A relief valve's spring needs a closure that also sets the opening pressure. The valve is assembled first and then adjusted on a test bench.

- The housing has an M10 x 1 internal thread, 12 mm deep from its open end. At the nominal setting the spring's end must be 8 mm below that end, and nothing may stand out of it.
- The spring is 7.2 mm outside and 5.6 mm inside. It presses with 12 N closed and 18 N open, at 1.95 N/mm, and acts against a seal of 24.6 mm².
- A round stem, 3.9 mm thick, runs out through the middle and must be guided. A shoulder on it, 5 mm across, must be stopped here, with up to 30 N of hand pull.
- Adjustment is made from outside with the stem in place, in steps finer than 0.2 bar, and is locked with thread compound.

I make this a headless hollow screw, because it has to sink into the housing and be turned there. It is brass, turned from bar, 8 mm long, so at the nominal setting it ends flush.

The M10 x 1 thread moves it 1 mm a turn. That changes the spring by 1.95 N, or 0.8 bar over the 24.6 mm² seal, so a quarter turn just meets the 0.2 bar step and smaller turns are easy.

The 4 mm bore guides the 3.9 mm stem over the full 8 mm. Its rim is also the stop for the 5 mm shoulder and the seat for the spring.

The stem fills the middle, so a plain screwdriver can't reach. A slot 1.5 mm wide and 1.2 mm deep runs right across the outer face for a forked key. Both ends have 0.6 mm chamfers to start the thread.

There is a price: each turn deeper also takes 1 mm off the stem's lift.

The part in CadQuery (millimetres):

```python
"""Relief cap. A headless hollow screw with a slot for its key.

z = 0 is the face on the spring; at the nominal setting the housing's open end is at z = 8.
"""

import cadquery as cq

CAP_THREAD = (10, 1)
PLUG_LEAD = 0.6
CAP_L = 8
CAP_BORE = 4
CAP_SLOT = (1.5, 1.2)

cap = (
    cq.Workplane("XY")
    .circle(CAP_THREAD[0] / 2)
    .extrude(CAP_L)
    .edges("%CIRCLE")
    .chamfer(PLUG_LEAD)
    .faces(">Z")
    .workplane(origin=(0, 0, CAP_L))
    .hole(CAP_BORE)
    .faces(">Z")
    .workplane(origin=(0, 0, CAP_L))
    .rect(CAP_SLOT[0], 2 * CAP_THREAD[0])
    .cutBlind(-CAP_SLOT[1])
)

result = cap
```
